A motor wheel turns on a fixed axle that is held only on its inboard side. z runs outboard from the tyre's middle plane.

- 6003 bearing (17 bore) at z -22 to -12, inner ring held both ways.
- 6001 bearing (12 bore) at z 8.3 to 16.3, inner ring free to slide. A wave washer, 0.8 high, presses it outboard from z 7.5.
- Stator carrier, bore 18, z 0 to 7.5, fitted from outboard; it passes on 14 N m.
- A seal for a 17 shaft at z -27.7 to -23.7.
- Holder: 16 bore, z -66.5 to -34.5, entered from outboard. A plate 30 long, centred on z -50.5, presses 6.5 below the axis.
- Four 2 mm leads and one of 2.6 run from beside the axle at z -5 to its inboard end.
- Loads: 410 N up at z 0; 205 N sideways, 85 below the axis.
- Nothing beyond z 17.8.
- 400 a year, used in dry rooms.

Everything sits on one axis, so the axle is turned, from C45, and both bearing seats are ground in one holding. They are 0.01 mm under the bearing bores, so the still inner rings slide on.

A 22 mm collar from z -12 to 0 is the shoulder for the 6003 on one side and the stop for the carrier on the other. A circlip in a groove 16.2 across holds the bearing's other face. The carrier's seat is 18.04 mm, to be knurled for the 14 N m.

The leads use a 9 mm bore from the inboard end, which meets an 8 mm cross hole at z -5, in the collar, where the axle is thickest.

A flat 30.4 mm long, 6.5 mm from the axis, takes the plate and leaves 2 mm over the bore. Its outboard end is the weakest loaded section: 410 N x 35.3 mm + 205 N x 85 mm = 32 N m over 316 mm³, or 101 MPa. C45 yields at about three times that.

The part in build123d (millimetres):

```python
"""Axle."""

import math
from build123d import *

DECK_T = 5
DECK_HALF = 180
TRACK = 419
LEAD_IN, PRESS = 0.5, 0.04  # chamfer; interference on the diameter
BEARING_PLAY = 0.01
COLLAR_D, KNURL_D, KNURL_L = 22, 18, 7.5
WAVE_H = 0.8
BIG_BEARING, BIG_Z = (17, 35, 10), -22  # 6003: bore, outside, width; each ring lies between a shoulder and a circlip
SMALL_BEARING, SMALL_Z = (12, 28, 8), KNURL_L + WAVE_H  # 6001; the wave washer presses its inner ring outward
CLIP_GROOVE = 16.2
CLIP_SLOT = 1.1
FLANGE_OUT = DECK_HALF - TRACK / 2
FLANGE_IN = FLANGE_OUT - DECK_T
AXLE_END, AXLE_D, AXLE_PLAY, AXLE_BORE, AXLE_FLAT = -70, 16, 0.05, 9, 6.5
LEAD_HOLE_D, LEAD_HOLE_Z = 8, -5
BLOCK_L = 32
CLAMP_L = 30
CLAMP_Z = FLANGE_IN - BLOCK_L / 2
FLAT_L = CLAMP_L + 0.4


def outline(corners, plane=Plane.XY):
    """A face through corners (u, v) or (u, v, corner radius)."""
    face = Face(Wire.make_polygon([c[:2] for c in corners]))
    for c in (c for c in corners if len(c) > 2 and c[2]):
        face = face.fillet_2d(c[2], [min(face.vertices(), key=lambda v: math.hypot(v.X - c[0], v.Y - c[1]))])
    return plane * (face if face.normal_at().Z > 0 else -face)


def section(corners):
    """Half the section of a round piece, through corners (radius, z)."""
    return outline(corners, Plane.XZ)


def annulus(inner, outer, low, high):
    return section([(inner, low), (outer, low), (outer, high), (inner, high)])


SMALL_END = SMALL_Z + SMALL_BEARING[2]
BIG_END = BIG_Z + BIG_BEARING[2]
CLIP_Z, AXLE_TIP = BIG_Z - CLIP_SLOT, SMALL_END
END_R, KNURL_R = (AXLE_D - AXLE_PLAY) / 2, (KNURL_D + PRESS) / 2
SEAT_R, TIP_SEAT_R = (BIG_BEARING[0] - BEARING_PLAY) / 2, (SMALL_BEARING[0] - BEARING_PLAY) / 2
AXLE_INBOARD = [(END_R - 1, AXLE_END), (END_R, AXLE_END + 1), (END_R, FLANGE_IN), (SEAT_R - 0.2, FLANGE_IN), (SEAT_R, FLANGE_IN + LEAD_IN),
                (SEAT_R, BIG_END), (COLLAR_D / 2, BIG_END)]
AXLE_OUTBOARD = [(TIP_SEAT_R - LEAD_IN, AXLE_TIP), (TIP_SEAT_R, AXLE_TIP - LEAD_IN), (TIP_SEAT_R, KNURL_L),
                 (KNURL_R - LEAD_IN, KNURL_L), (KNURL_R, KNURL_L - LEAD_IN), (KNURL_R, 0), (COLLAR_D / 2, 0)]

bore = AXLE_BORE / 2
with BuildPart() as axle:
    revolve(section([*AXLE_INBOARD, *AXLE_OUTBOARD[::-1], (0, AXLE_TIP), (0, LEAD_HOLE_Z), (bore, LEAD_HOLE_Z - 1.6), (bore, AXLE_END + LEAD_IN), (bore + LEAD_IN, AXLE_END)]), Axis.Z)
    revolve(annulus(CLIP_GROOVE / 2, COLLAR_D / 2, CLIP_Z, BIG_Z), Axis.Z, mode=Mode.SUBTRACT)
    with Locations((0, 0, LEAD_HOLE_Z)):
        Cylinder(LEAD_HOLE_D / 2, COLLAR_D + 2, rotation=(0, 90, 0), mode=Mode.SUBTRACT)
    with Locations((0, -AXLE_FLAT, CLAMP_Z)):
        Box(AXLE_D, AXLE_D, FLAT_L, align=(Align.CENTER, Align.MAX, Align.CENTER), mode=Mode.SUBTRACT)

result = axle.part
```
